In a disc measuring machine, this part spreads a slit collet into the disc's bore when a drawbar pulls it down, and frees the disc when the drawbar rises 5 mm. Take the small end of the collet's inner taper as datum: the taper is 42 mm wide there and opens upward at 16° to the axis for 24 mm. When clamped, the drawbar's flat end, 16 mm in diameter with an M8 thread in its centre, stands at the datum. The pull is 500 N, and a gauge hangs 24.5 mm above the datum, so nothing may reach it. The part turns with the spindle at up to 60 rpm, in a dry hall with some cast-iron dust. Fifteen are needed a year.

The part must match the collet's taper, stay under the gauge and let go by itself. Steel on steel at a friction of 0.15 locks below about 8.5°, so the 16° taper releases.

I turn it from 42CrMo4 in two chuckings. The cone starts at 42 mm and widens over 14 mm to 50 mm, and a 4 mm cylindrical land above it replaces a sharp rim. The surface is ample: 500 N of pull presses with about 1,190 N on 2,100 mm², or 0.6 MPa.

The whole part is 18 mm high, which leaves 6.5 mm under the gauge when clamped and 1.5 mm when raised. An M8 cap screw holds it to the drawbar. Its counterbore is 9 mm deep, so the 8 mm head stays below the top.

The model, in build123d:

```python
"""Centring cone."""

import math
from build123d import *

CENTRE = [(0, 0)]
CUT = Mode.SUBTRACT
CLEAR = {3: 3.4, 4: 4.5, 5: 5.5, 6: 6.6, 8: 9, 10: 11, 12: 13.5}
COUNTERBORE = {5: 9.5, 6: 11, 8: 14.5, 10: 17.5, 12: 19.5}


def plane_of(axis, a, b):
    return {"Z": Plane.XY.offset(min(a, b)), "X": Plane.YZ.offset(min(a, b)), "Y": Plane.XZ.offset(-max(a, b))}[axis]


def boss(d, a, b, points=CENTRE, axis="Z", mode=Mode.ADD):
    with BuildSketch(plane_of(axis, a, b)) as sketch:
        with Locations(*points):
            Circle(d / 2)
    extrude(sketch.sketch, abs(b - a), mode=mode)


def drill(d, a, b, points=CENTRE, axis="Z"):
    boss(d, a, b, points, axis, CUT)


def counterbore(d, a, seat, b, points=CENTRE, axis="Z"):
    """A hole from a to b for a screw whose head bears at seat."""
    drill(CLEAR[d], a, b, points, axis)
    drill(COUNTERBORE[d], a, seat, points, axis)


def turned(profile, mode=Mode.ADD):
    """Revolves (diameter, z) points about Z."""
    with BuildSketch(Plane.XZ) as sketch:
        Polygon(*[(d / 2, z) for d, z in profile], align=None)
    revolve(sketch.sketch, Axis.Z, mode=mode)


CONE_H = 18
CONE_D = 42
CONE_ANGLE = 16  # to the axis: too steep to lock itself
CONE_TAPER = 2 * math.tan(math.radians(CONE_ANGLE))

with BuildPart() as part:
    turned([(0, 0), (CONE_D, 0), (CONE_D + CONE_TAPER * (CONE_H - 4), CONE_H - 4), (CONE_D + CONE_TAPER * (CONE_H - 4), CONE_H), (0, CONE_H)])
    counterbore(8, CONE_H, CONE_H / 2, 0)

result = part.part
```
